An elastic band that helps the hip to bend ends in a steel ring on the front of the thigh, and this part holds the ring down. The ring's closed eye has a bar of 4 mm wire for 20 mm webbing. The bar lies 53 mm above the knee's axis, 15° to the outside of the front, with its middle 7 mm off the knit of the trousers. The pull is up the thigh, about 30 N at every step and 100 N at worst. A cross strap 20 mm wide, centred 22 mm above the knee's axis, is sewn over the part and leads the pull away, since the knit can't carry it. Five are needed a year.

The job is to turn a pull on a bar into shear in stitches. I use polyester webbing to suit the eye, 20 mm wide and 1 mm thick; 100 N is 100/20 = 5 MPa in a single layer.

The strip starts 5 mm above the knee's axis, runs up the thigh under the cross strap, rises to the bar and goes round it. Its end comes back down and lies flat on the strip for 30 mm, one and a half widths, which is room for a box stitch. This lap reaches under the cross strap, so that strap's stitches go through both layers and the pull passes from webbing to webbing. The lower part is drawn slightly into the knit by its stitching. The strip is hot-cut, so its ends don't fray.

The model, in CadQuery:

```python
"""Hip tab. Holds the hip band's ring; its stitching draws it into the knit.

z runs up the right leg, and the knee's axis lies at z = 495.
"""

import math
import cadquery as cq

# the wearer faces -y
LEG_ROWS = [(110, 108, 186, -45, 43, 0, 2.1), (175, 105, 188, -42, 51, 0, 2.1), (240, 97, 192, -42, 60, 0, 2.1),
            (310, 79, 195, -46, 69, 0, 2.1), (375, 73, 196, -49, 75, 0, 2.1), (430, 69, 192, -52, 73, 0, 2.1),
            (480, 62, 183, -59, 68, 0, 2.1), (530, 53, 178, -71, 68, 0, 2.1), (580, 43, 177, -81, 73, 0, 2.1),
            (630, 30, 178, -89, 79, 0, 2.1), (680, 6, 180, -97, 83, 0, 2.1), (750, -38, 185, -108, 88, 0, 2.2),
            (815, -84, 185, -116, 101, 0, 2.2), (870, -126, 178, -118, 109, 0, 2.3), (930, -158, 164, -113, 104, 0, 2.3)]
NARROW = 20
THIN = 1
LAP = 1.5
LAP_GAP = 0.5
RING_BAR = 7
RING_WIRE = 4
BAND_T = 2
HIP_RING = (556, -15)
sind = lambda a: math.sin(math.radians(a))
cosd = lambda a: math.cos(math.radians(a))
tand = lambda a: math.tan(math.radians(a))
Z = cq.Vector(0, 0, 1)


def row_at(rows, s):
    """The row at station s, on a curve that passes through the rows and never overshoots them."""
    k = min(max(sum(r[0] <= s for r in rows) - 1, 0), len(rows) - 2)
    rate = lambda i: [(q - p) / (rows[i + 1][0] - rows[i][0]) for p, q in zip(rows[i], rows[i + 1])]
    slope = lambda i: [2 * p * q / (p + q) if p * q > 0 else 0 for p, q in zip(rate(max(i - 1, 0)), rate(min(i, len(rows) - 2)))]
    h = rows[k + 1][0] - rows[k][0]
    t = (s - rows[k][0]) / h
    return [(1 + 2 * t) * (1 - t) ** 2 * a + t * (1 - t) ** 2 * h * p + t * t * (3 - 2 * t) * b + t * t * (t - 1) * h * q
            for a, b, p, q in zip(rows[k], rows[k + 1], slope(k), slope(k + 1))]


def skin(rows, s, angle, lift=0.0):
    """The point at station s, so many degrees round from the front (90: toward +x), lifted off the form."""
    _, x0, x1, y0, y1, mid, n = row_at(rows, s)
    u, v = sind(angle), -cosd(angle)
    r = (abs(u) ** n + abs(v) ** n) ** (-1 / n)
    point = cq.Vector((x0 + x1) / 2 + (x1 - x0) / 2 * r * u, mid + r * v * (y1 - mid if v > 0 else mid - y0), s)
    return point + facing(rows, s, angle) * lift if lift else point


def facing(rows, s, angle):
    """The outward normal of the form."""
    return (skin(rows, s, angle + 0.5) - skin(rows, s, angle - 0.5)).cross(skin(rows, s + 1, angle) - skin(rows, s - 1, angle)).normalized()


def seat_on(rows, s, angle, heading, lift=0.0):
    """A plane that touches the form; its x points so many degrees up from the way round."""
    up = facing(rows, s, angle)
    level = Z.cross(up).normalized()
    return cq.Plane(origin=skin(rows, s, angle, lift), xDir=level * cosd(heading) + up.cross(level) * sind(heading), normal=up)


class Stop:
    def __init__(self, at, up=None, radius=None, axis=None):
        self.at, self.up, self.radius, self.axis = at, up, radius, axis


class Rib:
    """A straight line across a strap."""

    def __init__(self, at, across, up, half):
        self.at, self.across, self.up, self.half = at, across, up, half


def slant(axis, way):
    return axis.dot(way) / axis.cross(way).Length


def lying(rows, places, lift, thick):
    """The stops of a strap that touches a form at the places (station, angle)."""
    touch = lambda s, a: skin(rows, s, a, lift + thick / 2)
    stops = [Stop(touch(*places[0]), facing(rows, *places[0]))]
    for a, b in zip(places, places[1:]):
        middle = [(p + q) / 2 for p, q in zip(a, b)]
        up, chord = facing(rows, *middle), (touch(*a) + touch(*b)) * 0.5
        stops.append(Stop(chord + up * (2 * (touch(*middle) - chord).dot(up)), facing(rows, *b)))
    return stops


def looped(seat, bar, thick, lead, back, bar_d, height):
    """The stops of a strap's end that comes in under the bar at x = bar, wraps it and lies back on itself."""
    way, radius = math.copysign(1, bar), (bar_d + thick) / 2
    drop = math.degrees(math.atan((2 * radius - thick - LAP_GAP) / back))
    top, turn = height + radius * tand(45 + drop / 2), bar - way * radius
    reach = (top - height + radius - thick - LAP_GAP) / tand(drop)
    at = lambda x, z: seat.toWorldCoords((x, 0, z))
    return [Stop(at(bar + way * lead, height - radius), seat.zDir),
            Stop(at(turn, height - radius), seat.xDir, radius, seat.yDir),
            Stop(at(turn, top), seat.zDir, radius, seat.yDir),
            Stop(at(turn + way * reach, top - reach * tand(drop)), seat.zDir)]


def backward(stops):
    """The same run from its other end. A strap is laid from the fitting that squares it."""
    return [Stop(stop.at, before.up, stop.radius, stop.axis) for stop, before in zip(stops[::-1], stops[-2::-1] + stops[:1])]


def fold_lines(stops, width):
    """Flat webbing only bends, about straight lines: gives that line at each stop, and the way each leg's face looks."""
    legs = [b.at - a.at for a, b in zip(stops, stops[1:])]
    ways = [leg.normalized() for leg in legs]
    ups = [(stops[0].up - ways[0] * stops[0].up.dot(ways[0])).normalized()]
    axes = [ups[0].cross(ways[0])]
    for k, stop in enumerate(stops[1:-1], 1):
        before, after, across = ways[k - 1], ways[k], ups[-1].cross(ways[k - 1])
        if stop.axis is None:
            squared = 1 if k + 1 == len(legs) or stops[k + 1].axis is not None else 0.7  # the next fold may lean the same way
            choice = [across * cosd(skew) + before * sind(skew) for skew in range(-78, 79)]
            crowding = lambda axis: width * max(abs(slant(axis, before) - slant(axes[-1], before)) / legs[k - 1].Length, abs(slant(axis, after)) / legs[k].Length * squared)
            axis = max(choice, key=lambda axis: abs(after.cross(axis).normalized().dot(stop.up.normalized())) - 0.0007 * crowding(axis) ** 2 - max(crowding(axis) - 1.2, 0))
        else:
            axis = (stop.axis - ups[-1] * stop.axis.dot(ups[-1])).normalized()
        axes.append(axis * math.copysign(1, axis.dot(across)))
        ups.append(after.cross(axes[-1]).normalized())
    return axes + [ups[-1].cross(ways[-1])], ups


def lapped(stops, width, thick):
    """A run that is laid from a loop, with the loop's end drawn on, flat on the strap: far enough for a box stitch."""
    axes, ups = fold_lines(stops, width)
    folded = set_folds(stops, axes)
    lap, left, k = [Stop(stops[0].at, stops[0].up, stops[0].radius, axes[1])], LAP * width, 3
    while True:
        step = stops[k].at - (ups[k - 1] + ups[k]) * ((thick + LAP_GAP) / (1 + ups[k - 1].dot(ups[k]))) - lap[-1].at
        if step.Length > left - width / 4:
            return [Stop(lap[-1].at + step.normalized() * left, -ups[k - 1]), *lap[::-1], *folded[1:]]
        lap.append(Stop(lap[-1].at + step, axis=axes[k]))
        left, k = left - step.Length, k + 1


def set_folds(stops, axes):
    return [Stop(stop.at, stop.up, stop.radius, axis) for stop, axis in zip(stops, axes)]


def run_of(stops, width, thick):
    """Lays webbing along the stops: gives its stretches, each a list of ribs."""
    legs = [b.at - a.at for a, b in zip(stops, stops[1:])]
    ways = [leg.normalized() for leg in legs]
    axes, ups = fold_lines(stops, width)
    turns = [0, *(math.atan2(-ups[k].dot(axes[k].cross(ups[k - 1])), ups[k].dot(ups[k - 1])) for k in range(1, len(legs))), 0]
    fixed = [0 if k in (0, len(legs)) else stop.radius and stop.radius * abs(math.tan(turns[k] / 2)) for k, stop in enumerate(stops)]

    def room(k, end):
        """How far the fold at one end of leg k may reach along it."""
        free = legs[k].Length - width / 2 * abs(slant(axes[k], ways[k]) - slant(axes[k + 1], ways[k])) - 1.3 * thick
        other = 2 * k + 1 - end
        free = free / 2 if fixed[other] is None else free - fixed[other] * math.hypot(1, slant(axes[other], ways[k]))
        return free / math.hypot(1, slant(axes[end], ways[k]))

    last = Rib(stops[0].at, axes[0], ups[0], width / 2)
    stretches = []
    for k in range(1, len(legs)):
        axis, up, turn = axes[k], ups[k - 1], turns[k]
        back = fixed[k] or min(room(k - 1, k), room(k, k))
        assert back > 0, f"folds cross at stop {k}"
        turn = turn or 1e-7
        radius, ahead, leans = back / abs(math.tan(turn / 2)), axis.cross(up), [slant(axis, way) for way in ways[k - 1: k + 1]]
        start = stops[k].at - (ahead + axis * leans[0]) * back
        ribs = []
        for t in (0, 0.25, 0.5, 0.75, 1):
            drift, lean = back * (leans[0] * (2 * t - t * t) + leans[1] * t * t), leans[0] * (1 - t) + leans[1] * t
            at = start + (ahead * math.sin(abs(turn) * t) + up * math.copysign(1 - math.cos(turn * t), turn)) * radius + axis * drift
            ribs.append(Rib(at, axis, up * math.cos(turn * t) - ahead * math.sin(turn * t), width / 2 * math.hypot(1, lean)))
        touching = (ribs[0].at - last.at).Length < 0.3 * thick
        stretches += [[last, *ribs[1:]]] if touching else [[last, ribs[0]], ribs]
        last = ribs[-1]
    stretches.append([last, Rib(stops[-1].at, axes[-1], ups[-1], width / 2)])
    return stretches


def strap(stops, width, thick):
    """A strap: its section swept from rib to rib."""
    stretches = run_of(stops, width, thick)
    corners = lambda r: [r.at + r.across * (r.half * i) + r.up * (thick / 2 * j) for i, j in ((-1, -1), (1, -1), (1, 1), (-1, 1))]
    ends = (stretches[0][0], stretches[-1][-1])
    faces = [cq.Face.makeFromWires(cq.Wire.makePolygon(corners(r), close=True)) for r in ends]
    for ribs in stretches:
        rails = [cq.Edge.makeSpline(list(points), parameters=list(range(len(ribs)))) for points in zip(*map(corners, ribs))]
        faces += [cq.Face.makeRuledSurface(rails[k - 1], rails[k]) for k in range(4)]
    return cq.Workplane(obj=cq.Solid.makeSolid(cq.Shell.makeShell(faces)))


RIGHT_LEG = [(r[0], -r[2], -r[1], *r[3:]) for r in LEG_ROWS]
OVER = THIN + 0.05  # the lift of a strap that crosses another
RING_LIFT = BAND_T + RING_WIRE / 2
RING_SEAT = seat_on(RIGHT_LEG, *HIP_RING, 90, 3 * OVER)

run = lying(RIGHT_LEG, [(s, HIP_RING[1] + 1) for s in (500, 514, 528)], -0.2, THIN)
loop = looped(RING_SEAT, -RING_BAR, THIN, 15, 8, RING_WIRE, RING_LIFT)
width = NARROW
thick = THIN

result = strap(lapped(backward(run + loop), width, thick), width, thick)
```
